A small thruster's propeller is held on its hub by this part and a nut. Datum: a shoulder inside the hub, lengths rearward.
- Hub: a 7 mm bore reaches 8 mm ahead of the shoulder and opens toward the motor, from where this part goes in. Behind the shoulder a 5 mm bore runs to 10 mm.
- Two M3 set screws in the hub, opposite each other, point at the axis 4.6 mm ahead of the shoulder. Their tips come to rest 3 mm from it.
- Propeller: 5 mm bore, from 10 to 19.5 mm. This part centres it; a tongue on the hub drives it.
- Nut: seats at 19.5 mm, with an M4 thread 6.4 mm deep. It is anodised aluminium, as are the hub and the propeller.
- Astern thrust pulls with 48 N, on top of the nut's tightening.
- The nut is undone now and then, after months in sea water.
- 800 a year.

This is in effect a headed stud. The nut's pull goes through the propeller and the hub to a head 6.97 mm across and 8 mm long, which bears on the hub's shoulder. Nothing depends on glue or on the set screws for that pull.

The set screws only stop it from turning while someone works the nut. Two flats, 6 mm apart and 4 mm long, give their tips a square seat.

The 4.97 mm shank centres the propeller. It ends at 17.5 mm, 2 mm inside the propeller's rear face, so the nut always clamps the propeller and never runs onto the step. The M4 thread reaches 24.8 mm, which puts 5.3 mm into the nut and stays short of its 6.4 mm depth. Thrust adds 48 N / 8.8 mm² = 5.5 MPa in the thread.

I turn it from 316 bar for salt water, and a keyseat cutter makes the flats.

316 alone doesn't keep the nut free: wet with sea water, the aluminium thread corrodes against it and seizes. The nut must therefore go on with low-strength threadlocker over the full 5.3 mm, on clean, primed threads, and with fresh threadlocker each time. That keeps the water out, stops the nut from working loose and still lets go to a hand tool.

CAD program (FreeCAD, mm):

```python
"""Propeller shaft. z = 0 is the head's shoulder."""

import FreeCAD as App
import Part
from FreeCAD import Vector

EDGE = 0.3  # broken edges and lead-ins
BOSS_L = 4
HEAD_L = 1.5
HUB_L = 24
RECESS_DEPTH, FIT = BOSS_L + HEAD_L + 0.5, 0.03
STUD_D, STUD_HEAD_D, STUD_HEAD_L, STUD_FLATS = 5, 7, 8, 6
M4, M4_PITCH, STUD_THREAD, RUN_OUT = 4, 0.7, 6.1, 1.2
STUD_HEAD_END, SET_SCREW_AT, FLAT_W = RECESS_DEPTH + STUD_HEAD_L, 9.4, 4  # the first two from the hub's motor end, 14 ahead of the shoulder; the third is the flats' length
PROP_L = 9.5
NUT_GRIP = 5.3
STUD_L = HUB_L - STUD_HEAD_END + PROP_L + NUT_GRIP
SHANK_L = STUD_L - STUD_THREAD - RUN_OUT


def turned(profile):
    """A round piece from its half section (radius, z)."""
    points = [Vector(r, 0, z) for r, z in profile]
    face = Part.Face(Part.makePolygon(points + points[:1]))
    return face.revolve(Vector(0, 0, 0), Vector(0, 0, 1), 360)


head, shank, major, tip = (STUD_HEAD_D - FIT) / 2, (STUD_D - FIT) / 2, M4 / 2, M4_PITCH * 2 / 3
shaft = turned([(0, -STUD_HEAD_L), (head, -STUD_HEAD_L), (head, -EDGE), (head - EDGE, 0), (shank, 0), (shank, SHANK_L - EDGE), (shank - EDGE, SHANK_L),
                (major, SHANK_L), (major, STUD_L - tip), (major - tip, STUD_L), (0, STUD_L)])
for s in (-1, 1):
    x = s * (STUD_FLATS + STUD_HEAD_D) / 2
    z = SET_SCREW_AT - STUD_HEAD_END
    shaft = shaft.cut(Part.makeBox(STUD_HEAD_D, 2 * STUD_HEAD_D, FLAT_W,
                                   Vector(x - STUD_HEAD_D / 2, -STUD_HEAD_D, z - FLAT_W / 2)))

result = shaft
Part.show(result)
```
